A nylon gear rack is screwed along the edge of a plywood table and changes length with the humidity. At its sliding end an M3 screw has to be fully tight and still leave the rack free, and this part makes that possible. The screw comes from above, with a head 5.6 mm across, and a lock nut with an 8 mm flange sits under the table. Counted up from the nut, there are 5.5 mm of plywood with a 4.5 mm hole, then 3.6 mm of rack with a slot 4.6 mm wide. The rack should keep 0.2 mm of freedom in height. The part takes the screw's whole tension but hardly any side force, since the rack's other end holds the drive load. One piece a year is enough.

The screw has to clamp something other than the rack, so a tube carries its tension from head to nut. Plywood and rack add up to 5.5 + 3.6 = 9.1 mm; with 0.2 mm of freedom the tube is 9.3 mm long. That length is the size that matters, and a lathe holds it easily.

The outside is 4.4 mm, which passes the 4.5 mm hole and slides in the slot. The 3.2 mm bore clears the screw and leaves a 0.6 mm wall, or 7.2 mm² of metal. I take brass because it turns cleanly and doesn't creep. A plastic tube would let the head down onto the rack while the screw is being tightened: 1 kN on 7.2 mm² is 140 MPa, which shortens a plastic of 3 GPa by 0.4 mm over this length, twice the rack's freedom. Brass gives only about 0.01 mm.

The part in FreeCAD (millimetres):

```python
"""Table rack sleeve. It goes through the table and stands on the nut."""

import FreeCAD as App
import Part
from FreeCAD import Vector

M3_HEAD_H = 2.4
RACK_H = 6
SLEEVE_D, SLEEVE_BORE, SLEEVE_PLAY = 4.4, 3.2, 0.2  # a sleeve keeps the tight screw off the rack's sliding end
RACK_FLOOR = RACK_H - M3_HEAD_H
BRIDGE_SLEEVE_L = RACK_FLOOR + SLEEVE_PLAY
TABLE_T = 6
RACK_SEAT = 0.5  # a rebate that lines the rack up and keeps the plywood's tolerance out of the mesh
TABLE_SLEEVE_L = BRIDGE_SLEEVE_L + TABLE_T - RACK_SEAT
length = TABLE_SLEEVE_L

sleeve = Part.makeCylinder(SLEEVE_D / 2, length)
sleeve = sleeve.cut(Part.makeCylinder(SLEEVE_BORE / 2, length + 2, Vector(0, 0, -1)))

result = sleeve
Part.show(result)
```
